Three of these, 120 degrees apart, form the surface that a small motor's brushes run on. They carry 0.6 A in normal use and 3 A in a jam, at 6,770 rpm.

Zero is the hub's flange. The bars lie on a 4.2 mm barrel and must make a 5 mm running diameter. Ribs on the barrel part them, with flat faces 1.36 mm from the axis toward each bar. The brushes are 2 mm wide and touch from 2.2 to 4.7 mm. A plastic ring with a 4.92 mm bore clamps the bars from 0.75 to 1.65 mm; below it, slots 1.8 mm wide lead outward.

Each bar takes two coil ends of 0.18 mm wire, 5.5 mm from the axis, and a ring varistor, 7 mm inside and 10 mm outside, soldered 0.4 mm above the flange. That comes to 300,000 a year.

Copper carries the current and takes solder. The diameters leave 0.4 mm of thickness, which suits a stamping: a T-shaped blank is pressed round, and its tang is turned outward in the same stroke.

The shell is 5.2 mm long, so the brush ends 0.5 mm short of its edge. Both long edges are trimmed in one plane, 1.46 mm from the axis. That leaves 0.1 mm to the ribs. The shell is also cut to a width of 3.6 mm, so each bar covers 92 degrees of the surface, and the gap between neighbouring bars there is 1.2 mm. A 2 mm brush still bridges it, with 0.4 mm on each bar.

The tang is 1.6 mm wide, fits its slot with 0.1 mm a side, and reaches 6.4 mm from the axis, past the varistor. At 5.5 mm it narrows to 0.9 mm, so the wire wrapped there can't slip off before it is soldered. In a jam that neck carries 3 / (0.9 × 0.4) = 8 A/mm².

The part in FreeCAD (millimetres):

```python
"""Commutator bar. A copper shell centred on +x, with a necked tang turned outward at its foot."""

import math
import FreeCAD as App
import Part
from FreeCAD import Vector


def polar(radius, angle):
    return radius * math.cos(math.radians(angle)), radius * math.sin(math.radians(angle))


COMMUTATOR_D = 5
BAR_T, BAR_L, BAR_ARC, BAR_PLAY = 0.4, 5.2, 92, 0.1  # the play is at each trimmed edge
BAR_EDGE = polar(COMMUTATOR_D / 2 - BAR_T, BAR_ARC / 2)[0]  # from the axis to the plane of a bar's two edges
TANG_W, TANG_R, TANG_BEND = 1.6, 6.4, 0.35
NECK_R, NECK_W, NECK_L = 5.5, 0.9, 0.7  # the coils' ends are wrapped round the tang's neck
RING_SEAT_H = BAR_T + TANG_BEND


def section_point(r, z):
    """A point of the section, which is drawn on the -y side of the axis."""
    return Vector(0, -r, z)


def bend_arc(radius, start, end):
    """An arc round the centre of the tang's bend, between two angles."""
    points = []
    for angle in (start, (start + end) / 2, end):
        r, z = polar(radius, angle)
        points.append(section_point(COMMUTATOR_D / 2 + TANG_BEND + r, RING_SEAT_H + z))
    return points


# z = 0 is the hub's flange.
outside = bend_arc(TANG_BEND, 180, 270)
inside = bend_arc(TANG_BEND + BAR_T, 270, 180)
foot = Part.makePolygon([
    outside[-1],
    section_point(TANG_R, BAR_T),
    section_point(TANG_R, 0),
    inside[0],
])
top = Part.makePolygon([
    inside[-1],
    section_point(COMMUTATOR_D / 2 - BAR_T, BAR_L),
    section_point(COMMUTATOR_D / 2, BAR_L),
    outside[0],
])
section = Part.Wire([Part.Arc(*outside).toShape()] + foot.Edges + [Part.Arc(*inside).toShape()] + top.Edges)

# half a turn, from -y through +x to +y
sleeve = Part.Face(section).revolve(Vector(0, 0, 0), Vector(0, 0, 1), 180)

bar_w = polar(COMMUTATOR_D, BAR_ARC / 2)[1]
bar = sleeve.common(Part.makeBox(TANG_R, bar_w, BAR_L, Vector(BAR_EDGE, -bar_w / 2, 0)))

# the waste beside the tang and its neck
waste_h = RING_SEAT_H + BAR_PLAY
waste = Part.makeBox(2 * TANG_R, TANG_R, waste_h, Vector(0, TANG_W / 2, 0)).fuse(
    Part.makeBox(NECK_L, TANG_R, waste_h, Vector(NECK_R - NECK_L / 2, NECK_W / 2, 0)))
bar = bar.cut(waste).cut(waste.mirror(Vector(0, 0, 0), Vector(0, 1, 0)))

result = bar.removeSplitter()
Part.show(result)
```
